- Closes the plain end of a gripper's vacuum chamber, a hollow profile 130 × 50 mm with corners of 1 mm at the front and 3 mm at the back.
- Datum: the profile's end face; x from mid-width, y from the front.
- Four bought M4 × 20 screws at x ±61, y 8.5 and 41.5. Heads are Ø7 × 4 and may not stand out. The profile has 10 mm of thread; use at least 8.
- Holes Ø3.2 × 3.5 at x ±59, y 3.5 are there for 3 × 8 mm dowels: the cap must not go on upside down.
- Sealing land 3 mm wide, centred on x ±55 from y 2.2 to 38.5, then in to x ±34.5 and up to y 47.8. O-ring 93 × 1.5.
- Load: −75 kPa, and release pulses of 2 bar on the 4,600 mm² inside the seal.
- Volume: 500 a year.

A release pulse pushes with 4,600 × 0.2 = 920 N, or 230 N a screw, which is little for M4. The screws and the seal set the shape, and a plate milled from 6061-T6 in two set-ups gives both.

Thickness follows from the screw: 20 mm less 8 mm of thread leaves 12 mm under the head, and a 5 mm recess hides the 4 mm head. That makes 17 mm.

The screws sit 4 mm from the side faces, so a round 8 mm counterbore would break out at a knife edge. The recesses are therefore notches, open to the side.

The O-ring groove is 2 mm wide, which leaves 0.5 mm of the land on each side, and 1.2 mm deep, which squeezes the cord by a fifth. Its corners have 4 mm bends that a round ring can follow.

Dowels press 5 mm into the cap and stand out 3 mm. Turned over, they meet solid metal.

CAD program (FreeCAD, mm):

```python
"""Blank cap. z = 0 is the face toward the profile."""

import math
import FreeCAD as App
import Part
from FreeCAD import Vector

M4_CLEAR = 4.5
DRILL_ANGLE = 140
BREAK = 0.3
GLAND_DEPTH = 1.2
GLAND_W = 2
WIDTH = 130
HEIGHT = 50
FRONT_R = 1
BACK_R = 3
SIDE_DEPTH = 8.5
WALL = 3
SLOT_X = 46
SLOT_INNER = 20
SLOT_DEPTH = 10
CAVITY_X = WIDTH / 2 - SIDE_DEPTH - WALL
CAVITY_Y = HEIGHT - SLOT_DEPTH - WALL
BAY_X = SLOT_X - SLOT_INNER / 2 - WALL
CAP_T, CAP_CHAMFER = 17, 0.5
SCREW_X, SCREW_SPAN, NOTCH_W, NOTCH_DEPTH = 61, 33, 8, 5
SEAL_EDGE, SEAL_R = 2.2, 4  # the O-ring's groove from the front and the back, and its bends
DOWEL_SEAT = 5
DOWEL_SEAT_D, DOWEL_DRILL_D, DOWEL_DRILL_DEPTH = 2.98, 2.8, 7
CAP_DOWEL_X, CAP_DOWEL_Y = 59, 3.5  # on a cap that is turned over they strike solid metal
CAP_SCREWS = [(s * SCREW_X, (HEIGHT + t * SCREW_SPAN) / 2) for s in (-1, 1) for t in (-1, 1)]
CAP_DOWELS = [(s * CAP_DOWEL_X, CAP_DOWEL_Y) for s in (-1, 1)]


def tan(degrees):
    return math.tan(math.radians(degrees))


def both_sides(half):
    """The corners of a section that is symmetric about x = 0."""
    return half + [(-x, y, r) for x, y, r in reversed(half)]


def seal_path(out=0):
    """Corners of the line that a cap's O-ring follows along the middle of the profile's walls, or of one so far outside it."""
    side, shelf, bay = CAVITY_X + WALL / 2 + out, CAVITY_Y + WALL / 2 + out, BAY_X + WALL / 2 + out
    return both_sides([(side, SEAL_EDGE - out, SEAL_R + out), (side, shelf, SEAL_R + out), (bay, shelf, SEAL_R - out), (bay, HEIGHT - SEAL_EDGE + out, SEAL_R + out)])


CAP_OUTLINE = both_sides([(WIDTH / 2, 0, FRONT_R), (WIDTH / 2, HEIGHT, BACK_R)])


def rounded(corners):
    """A face from right-angled corners (x, y, radius)."""
    points = [Vector(x, y, 0) for x, y, r in corners]
    bends = []
    for i, (x, y, r) in enumerate(corners):
        p = points[i]
        back = (points[i - 1] - p).normalize() * r
        ahead = (points[(i + 1) % len(points)] - p).normalize() * r
        bends.append((p + back, p + (back + ahead) * (1 - math.sqrt(0.5)), p + ahead))
    edges = []
    for i, bend in enumerate(bends):
        edges.append(Part.LineSegment(bends[i - 1][2], bend[0]).toShape())
        edges.append(Part.Arc(*bend).toShape())
    return Part.Face(Part.Wire(edges))


def notch(x, y):
    """A slot round a screw's head that runs out past the side of the cap."""
    r = NOTCH_W / 2
    end = x + math.copysign(NOTCH_W, x)
    z = CAP_T - NOTCH_DEPTH
    a, b = Vector(x, y + r, z), Vector(x, y - r, z)
    c, d = Vector(end, y - r, z), Vector(end, y + r, z)
    edges = [
        Part.Arc(a, Vector(x - math.copysign(r, x), y, z), b).toShape(),
        Part.LineSegment(b, c).toShape(),
        Part.LineSegment(c, d).toShape(),
        Part.LineSegment(d, a).toShape(),
    ]
    return Part.Face(Part.Wire(edges)).extrude(Vector(0, 0, NOTCH_DEPTH))


def dowel_seat():
    """A hole up from z = 0, with a chamfer at its mouth and the drill's point at its end."""
    seat_r, drill_r = DOWEL_SEAT_D / 2, DOWEL_DRILL_D / 2
    outline = [
        (0, 0),
        (seat_r + BREAK, 0),
        (seat_r, BREAK),
        (seat_r, DOWEL_SEAT),
        (drill_r, DOWEL_SEAT),
        (drill_r, DOWEL_DRILL_DEPTH),
        (0, DOWEL_DRILL_DEPTH + drill_r / tan(DRILL_ANGLE / 2)),
        (0, 0),
    ]
    face = Part.Face(Part.makePolygon([Vector(r, 0, z) for r, z in outline]))
    return face.revolve(Vector(0, 0, 0), Vector(0, 0, 1), 360)


cap = rounded(CAP_OUTLINE).extrude(Vector(0, 0, CAP_T))
cap = cap.makeChamfer(CAP_CHAMFER, [e for e in cap.Edges if e.CenterOfMass.z > CAP_T - 0.01])

# The screw heads lie in notches that are open to the sides
for x, y in CAP_SCREWS:
    cap = cap.cut(notch(x, y))
    cap = cap.cut(Part.makeCylinder(M4_CLEAR / 2, CAP_T, Vector(x, y, 0)))

for x, y in CAP_DOWELS:
    cap = cap.cut(dowel_seat().translated(Vector(x, y, 0)))

# Groove for the O-ring round the vacuum chamber
depth = Vector(0, 0, GLAND_DEPTH)
groove = rounded(seal_path(GLAND_W / 2)).extrude(depth).cut(rounded(seal_path(-GLAND_W / 2)).extrude(depth))
cap = cap.cut(groove)

result = cap.removeSplitter()
Part.show(result)
```
